A robot's cable leaves its base upward through an M25 × 1.5 gland, and this part holds the gland over a Ø34 opening in the base's flat roof. Take the opening's centre as datum, with y toward the rear. The roof has four M4 threads at x = ±35, y = −4 and +14. Two cast lugs stand in front, reaching back to y = −13.7 at x = ±33, and the roof ends at y = 27. The gland has a 30 mm hexagon above, a 10 mm thread and a 5 mm lock nut below, which must pass into the opening. Someone may pull the cable with about 100 N. It carries 200 V motor leads, so the plate must be earthed, through the roof's face, which is bare under it. The room is dry, and 1,500 are needed a year.

The gland needs a flat seat with a thread, so I cut the part from 4 mm S235 sheet by laser and tap it. Four millimetres give under three turns of M25 × 1.5, enough to locate the gland; the lock nut below takes the pull.

A plain rectangle covering the whole opening would run into the lugs. I use an 88 × 32 mm strip whose front edge stays at y = −11, 2.7 mm behind them, and add a Ø42 lobe round the gland. The lobe passes between the lugs and overlaps the Ø34 opening by 4 mm all round. The strip carries four Ø4.5 clearance holes, and its corners are R6. Tumbling takes off the laser's burr, and powder coating protects the steel, with masking where it must stay bare: on the whole underside, which earths the plate on the roof, and in the M25 thread.

CAD program (CadQuery, mm):

```python
"""Gland plate."""

import math
import cadquery as cq

CLEAR = {3: 3.4, 4: 4.5, 5: 5.5, 6: 6.6, 8: 9}
PLATE_T = 4

GLAND_Y = 105
GLAND_PLATE = (88, 32, 6)
GLAND_PLATE_Y = 110
GLAND_LOBE = 42
GLAND_THREAD = 25

width, height, corner = GLAND_PLATE
plate_y = GLAND_PLATE_Y - GLAND_Y
bottom, top = plate_y - height / 2, plate_y + height / 2
lobe_r = GLAND_LOBE / 2
lobe_x = math.sqrt(lobe_r**2 - bottom**2)  # where the lobe leaves the plate's lower edge

# The lobe's upper side lies within the plate and touches its top edge.
part = (
    cq.Workplane("XY")
    .moveTo(-width / 2, bottom)
    .lineTo(-lobe_x, bottom)
    .threePointArc((0, -lobe_r), (lobe_x, bottom))
    .lineTo(width / 2, bottom)
    .lineTo(width / 2, top)
    .lineTo(-width / 2, top)
    .close()
    .extrude(PLATE_T)
    .edges("|Z and (<X or >X)")
    .fillet(corner)
)

part = part.faces(">Z").workplane(origin=(0, 0, PLATE_T)).hole(GLAND_THREAD)

# The holes for the screws that go into the taps
part = (
    part.faces(">Z")
    .workplane(origin=(0, plate_y, PLATE_T))
    .rarray(2 * 35, 2 * 9, 2, 2)
    .hole(CLEAR[4])
)

result = part
```
